A mobile robot needs a skirting that hides its undercarriage and takes knocks from shoes. 100 are needed a year, for dry indoor floors. Heights are from the floor, positions from the robot's centre.

- Above it, the body's hem lies at 128 mm: a rounded square 492 mm wide and 482 deep (superellipse, exponent 2.35), whose sides also lean in by 2° from the middle toward front and rear. Leave a seam of about 1 mm.
- The base plate, 452 x 442 mm, lies at 70 to 78 mm. The band goes on over it from below.
- Two carriers under the plate, at front and rear, hold the band between 56 and 70 mm.
- Six swivel casters turn freely inside: wheels 50 mm across and 16 wide, trail 18 mm, swivel axes at (±125, ±140) and (0, ±177).
- At least 40 mm of floor clearance.
- The outside is seen from all round.

The band has to meet the hem at the top and still clear casters that swing close to its lower edge. I vacuum-form it in ABS, upside down: it narrows from 492 mm at the seam to 438 mm at the bottom, so it draws off a simple one-sided tool. The wall is 3.7 mm. The top is trimmed at 127 mm, which leaves the 1 mm seam, and the lower edge at 48 mm.

Near the floor the wall slopes inward, so its inner side would reach toward the wheels. I rout the opening upright, 1 mm inside the outer edge, which leaves a narrow flat underneath. At the front that edge lies 36 mm from the swivel axis and 23 mm above the wheel's centre. With the wheel trailing toward it, the gap is √(18² + 23²) − 25 = 4.2 mm. The outside is painted.

The outlines of both the band and its opening have the hem's 2° lean. Without it, the band would stand out from the hem at the four corners by up to 3.7 mm. With it, the lower edge lies 36 mm from the corner casters' swivel axes, as it does at the front, so the gap there is 4.2 mm too. I ask the carriers' designer for the same lean on the faces that are glued to the band: at the carriers' ends it brings the wall in by 0.6 mm.

CAD program (CadQuery, mm):

```python
"""Base band. The opening underneath is cut upright, so that its edge stays clear of the casters as they swivel."""

import math
import cadquery as cq

BAND_ROWS = [(38, 202, -197, 197, 2.35, 2.35), (48, 219, -214, 214, 2.35, 2.35), (61, 231, -226, 226, 2.35, 2.35),
             (85, 241, -236, 236, 2.35, 2.35), (128, 246, -241, 241, 2.35, 2.35), (145, 247, -242, 242, 2.35, 2.35)]
FLOOR_GAP = 48
HEM_Z = 128
SEAM = 1
SHELL_WALL = 3.7
DRAFT = 2  # degrees by which the sides lean in toward front and rear, as the hem's do
BAND_LAND = 1  # the flat under the band, round its opening
BASE_Z = 70
Y = cq.Vector(0, 1, 0)
Z = cq.Vector(0, 0, 1)
SIDES = (1, -1)


def even(rows, count):
    """Rows at even steps, on smooth curves that pass through the given ones and never overshoot them."""
    steps = [math.hypot(b[0] - a[0], max(abs(v - u) for u, v in zip(a[1:4], b[1:4]))) for a, b in zip(rows, rows[1:])]
    rates = [[(v - u) / h for u, v in zip(a, b)] for a, b, h in zip(rows, rows[1:], steps)]
    slopes = [rates[0], *([2 * p * q / (p + q) if p * q > 0 else 0 for p, q in zip(a, b)] for a, b in zip(rates, rates[1:])), rates[-1]]
    out = []
    for i in range(count):
        s, k = i * sum(steps) / (count - 1), 0
        while k < len(steps) - 1 and s > steps[k]:
            s, k = s - steps[k], k + 1
        t, h = s / steps[k], steps[k]
        out.append([(1 + 2 * t) * (1 - t) ** 2 * a + t * (1 - t) ** 2 * h * p + t * t * (3 - 2 * t) * b + t * t * (t - 1) * h * q
                    for a, b, p, q in zip(rows[k], rows[k + 1], slopes[k], slopes[k + 1])])
    return out


def arch(s, half, high, fullness, draft):
    """Thirteen even points over one half of a section, which leans in from the parting by the draft."""
    lean, turns = math.tan(math.radians(draft)) * abs(high), [k * math.pi / 400 for k in range(401)]
    rise = [math.sin(t) ** (2 / fullness) if 0 < k < 400 else 0 for k, t in enumerate(turns)]
    fine = [cq.Vector((half - lean * r) * math.copysign(abs(math.cos(t)) ** (2 / fullness), math.cos(t)), high * r, s)
            for t, r in zip(turns, rise)]
    run = [0]
    for a, b in zip(fine, fine[1:]):
        run.append(run[-1] + (b - a).Length)
    points = [fine[0]]
    for k in range(1, 12):
        d = run[-1] * k / 12
        i = max(n for n, length in enumerate(run) if length <= d)
        points.append(fine[i] + (fine[i + 1] - fine[i]) * ((d - run[i]) / (run[i + 1] - run[i])))
    return [*points, fine[-1]]


def arch_edge(points, draft):
    step, lean = sum((b - a).Length for a, b in zip(points, points[1:])) / 12, math.tan(math.radians(draft))
    ways = [cq.Vector(-lean, way * math.copysign(1, points[6].y), 0).normalized() * step for way in SIDES]
    return cq.Edge.makeSpline(points, tangents=ways, parameters=list(range(13)), scale=False)


def section(row, inset=0, draft=0):
    """The flat face inside one row's outline, drawn in by inset."""
    s, half, low, high, full_low, full_high = row
    edges = [arch_edge(arch(s, half - inset, h, n, draft), draft) for h, n in ((low + inset, full_low), (high - inset, full_high))]
    return cq.Face.makeFromWires(cq.Wire.assembleEdges(edges))


def sculpted(rows, count, wall=0, draft=0):
    """A smooth solid through the rows; with a wall, the room inside a shell of that thickness."""
    rows = even(rows, count)
    halves = [[arch(r[0], r[1], r[2 + side], r[4 + side], draft) for r in rows] for side in (0, 1)]

    def inward(net, i, j):
        along = net[min(i + 1, count - 1)][j] - net[max(i - 1, 0)][j]
        across = net[i][j + 1] - net[i][j - 1] if 0 < j < 12 else Y
        normal = along.cross(across).normalized()
        return net[i][j] - normal * (wall * math.copysign(1, normal.x * net[i][j].x + normal.y * net[i][j].y))

    halves = [[[inward(net, i, j) for j in range(13)] for i in range(count)] for net in halves]
    for end in (0, -1):
        s = rows[end][0] if wall == 0 else halves[0][end][0].z
        for net in halves:
            net[end] = [cq.Vector(p.x, p.y, s) for p in net[end]]
    return cq.Solid.makeLoft([cq.Wire.assembleEdges([arch_edge(net[i], draft) for net in halves]) for i in range(count)])


def band_body(wall=0):
    return sculpted(BAND_ROWS, 12, wall, DRAFT)


def band_opening():
    return section(next(row for row in BAND_ROWS if row[0] == FLOOR_GAP), BAND_LAND, DRAFT)


band = (
    cq.Workplane(obj=band_body())
    .intersect(
        cq.Workplane("XY", origin=(0, 0, FLOOR_GAP))
        .box(2000, 2000, HEM_Z - SEAM - FLOOR_GAP, centered=(True, True, False))
    )
    .cut(cq.Workplane(obj=band_body(SHELL_WALL)))
    .cut(cq.Workplane(obj=cq.Solid.extrudeLinear(band_opening(), Z * (BASE_Z - FLOOR_GAP))))
)

result = band
```
